A depth camera has to stand above a flat shelf on a small robot, held only by the two M3 threads in its back. Two of these parts hold it, one at each thread. Datum: the shelf's top and the plane of the camera's back.

- Camera threads: 17 mm above the shelf, 38 mm apart. The camera is 76.5 mm long, 20.7 deep and 21.8 high, and weighs 50 g.
- Shelf threads, M3: 9.6 mm behind the camera's back, in line with the camera threads.
- The camera's socket is midway between its threads; keep at least 20 mm free there for plug and fingers.
- Someone may press on the camera with 10 N.
- 4,000 are needed a year, for dry rooms.

Two flat faces at right angles call for a plain angle. It is laser-cut from 1.5 mm 5052, bent once and anodised. It is symmetrical, so the same piece fits left and right.

The upright is 22.5 mm tall and the foot 15.1 mm long, each ending 5.5 mm beyond its hole's centre. Both holes are 3.4, which leaves some play to level the camera before tightening. At 11 mm wide, two brackets leave 27 mm free between them for the plug.

The worst press is 10 N straight back on the camera's face, reckoned at its top edge and far end as if the camera were a square block. It puts 15 N on the nearer bracket, 27.9 mm above the shelf, or 420 N mm. At the bend a section of 11 x 1.5 sees 102 MPa. Across the foot's hole, where 7.6 mm of width is left, it is at most 147 MPa. Both are under the yield of about 190. Outer corners are rounded to 2.5 mm, since fingers reach in here.

The model, in CadQuery:

```python
"""Camera bracket. The shelf's top is z = 110 and the camera's back is y = 16.4; +y is rearward, and x = 0 is the bracket's own middle."""

import cadquery as cq

SHEET = 1.5
M3_CLEAR = 3.4
SHELF_Z = 110
CAMERA = (76.5, 20.7, 21.8)
CAMERA_FRONT = -4.3
CAMERA_Z = 127
CAMERA_BACK = CAMERA_FRONT + CAMERA[1]
BRACKET_WIDTH = 11
BRACKET_SCREW_Y = 26
BRACKET_END = 5.5
BRACKET_PROFILE = [
    (CAMERA_BACK, CAMERA_Z + BRACKET_END),
    (CAMERA_BACK, SHELF_Z),
    (BRACKET_SCREW_Y + BRACKET_END, SHELF_Z),
    (BRACKET_SCREW_Y + BRACKET_END, SHELF_Z + SHEET),
    (CAMERA_BACK + SHEET, SHELF_Z + SHEET),
    (CAMERA_BACK + SHEET, CAMERA_Z + BRACKET_END),
]

bracket = (
    cq.Workplane("YZ")
    .polyline(BRACKET_PROFILE)
    .close()
    .extrude(BRACKET_WIDTH / 2, both=True)
    # the bend, inside and outside
    .edges(cq.selectors.NearestToPointSelector((0, CAMERA_BACK + SHEET, SHELF_Z + SHEET)))
    .fillet(SHEET)
    .edges("|X and <Y and <Z")
    .fillet(2 * SHEET)
    # the corners of both free ends
    .edges("(|Z and >Y) or (|Y and >Z)")
    .fillet(2.5)
)

shelf_hole = cq.Workplane("XY", origin=(0, BRACKET_SCREW_Y, SHELF_Z)).circle(M3_CLEAR / 2).extrude(SHEET)
camera_hole = cq.Workplane("XZ", origin=(0, CAMERA_BACK, CAMERA_Z)).circle(M3_CLEAR / 2).extrude(-SHEET)

result = bracket.cut(shelf_hole).cut(camera_hole)
```
